An acetal jaw carrier sits in the steel housing of a small gripper and is held by two M2 screws. Each screw needs a metal thread in the plastic, and these inserts also centre the carrier. Distances are outward from the gripper's axis.

- Carrier: a round seat, 4.5 mm across, with its floor at 4.0 mm and full width up to 7.4 mm.
- Housing: a bore of 8 mm radius round the gripper's axis, with a 2.8 mm screw hole. The insert is to be drawn against this wall.
- Screw: M2 × 5 countersunk, 90°, top at 9.0 mm, head 1.2 mm high, so its underside reaches past the wall. The thread may run out short of the head. Tightened to 0.2 N m.
- Side load: 65 N.
- No copper alloys; 5 to 60 °C.
- 4,000 a year.

Brass is ruled out by the copper ban, so the bush is stainless steel 303, turned, drilled and tapped in one chucking.

It is 4.54 mm across, a press fit in the 4.5 mm seat, with a 20° taper at its inner end to start it straight. That end stops at 4.1 mm, clear of the seat's floor, so the press sets the bush's depth and not the floor. Pressed to 15.99 mm over the full domes of both outer ends, the bushes centre the carrier in the 16 mm bore, and each screw has only about 0.005 mm to draw its bush outward until it meets the wall. The screw's mouth cuts each dome's crown away, so the ram and its anvil are hollowed to the dome's 8 mm radius; between flat faces the same bushes measure 15.78 mm, and pressed to 15.99 mm there they would not enter the bore.

The outer end is a dome of 8 mm radius, the same as the housing bore. Being part of a sphere, it meets the wall in the same way however it is turned, and needs no lining up when pressed in.

The screw's head reaches 0.2 mm past the wall, so the mouth is countersunk at 90°, 2.8 mm across level with the dome's crown and so 2.6 mm on the dome itself, and the head seats on the housing alone. Below it, a relief 2.2 mm across, which ends 1 mm below the crown, clears the unthreaded part of the screw. About 2.7 mm of thread engages.

The part in FreeCAD (millimetres):

```python
"""Thread bush. The centre of its dome is the origin."""

from math import radians, sqrt, tan

import FreeCAD as App
import Part
from FreeCAD import Vector

SEAT_D = 16  # the housing's bore
SCREW_D = 2
SCREW_HOLE_D = 2.8
BUSH_D, BUSH_Z = 4.54, 4.1  # press fit in the carrier; the inner end's distance from the axis
BUSH_SINK, BUSH_LEAD, BUSH_LEAD_ANGLE = SCREW_HOLE_D, 0.6, 20
BUSH_RELIEF_D, BUSH_RELIEF_L, BUSH_RELIEF_ANGLE = 2.2, 1, 118  # clears the thread's run-out under the screw's head
DOME_R = SEAT_D / 2  # the outer end lies on the wall
DOME_EDGE_Z = sqrt(DOME_R ** 2 - (BUSH_D / 2) ** 2)
BUSH_END_D = BUSH_D - 2 * BUSH_LEAD * tan(radians(BUSH_LEAD_ANGLE))

# the 90 degree sink has its full width at the dome's top and meets the dome a little lower
SINK_TIP_Z = DOME_R - BUSH_SINK / 2
SINK_EDGE_Z = (SINK_TIP_Z + sqrt(2 * DOME_R ** 2 - SINK_TIP_Z ** 2)) / 2
SINK_EDGE_R = SINK_EDGE_Z - SINK_TIP_Z

RELIEF_Z = DOME_R - BUSH_RELIEF_L
RELIEF_CONE_L = (BUSH_RELIEF_D - SCREW_D) / 2 / tan(radians(BUSH_RELIEF_ANGLE / 2))

# half section, from the sink's edge down the bore and up the outside
outline = Part.makePolygon([
    Vector(SINK_EDGE_R, 0, SINK_EDGE_Z),
    Vector(BUSH_RELIEF_D / 2, 0, SINK_TIP_Z + BUSH_RELIEF_D / 2),
    Vector(BUSH_RELIEF_D / 2, 0, RELIEF_Z),
    Vector(SCREW_D / 2, 0, RELIEF_Z - RELIEF_CONE_L),
    Vector(SCREW_D / 2, 0, BUSH_Z),
    Vector(BUSH_END_D / 2, 0, BUSH_Z),
    Vector(BUSH_D / 2, 0, BUSH_Z + BUSH_LEAD),
    Vector(BUSH_D / 2, 0, DOME_EDGE_Z),
])
dome_mid_r = (SINK_EDGE_R + BUSH_D / 2) / 2
dome = Part.Arc(
    Vector(BUSH_D / 2, 0, DOME_EDGE_Z),
    Vector(dome_mid_r, 0, sqrt(DOME_R ** 2 - dome_mid_r ** 2)),
    Vector(SINK_EDGE_R, 0, SINK_EDGE_Z),
).toShape()

profile = Part.Face(Part.Wire(outline.Edges + [dome]))
bush = profile.revolve(Vector(0, 0, 0), Vector(0, 0, 1), 360)

result = bush
Part.show(result)
```
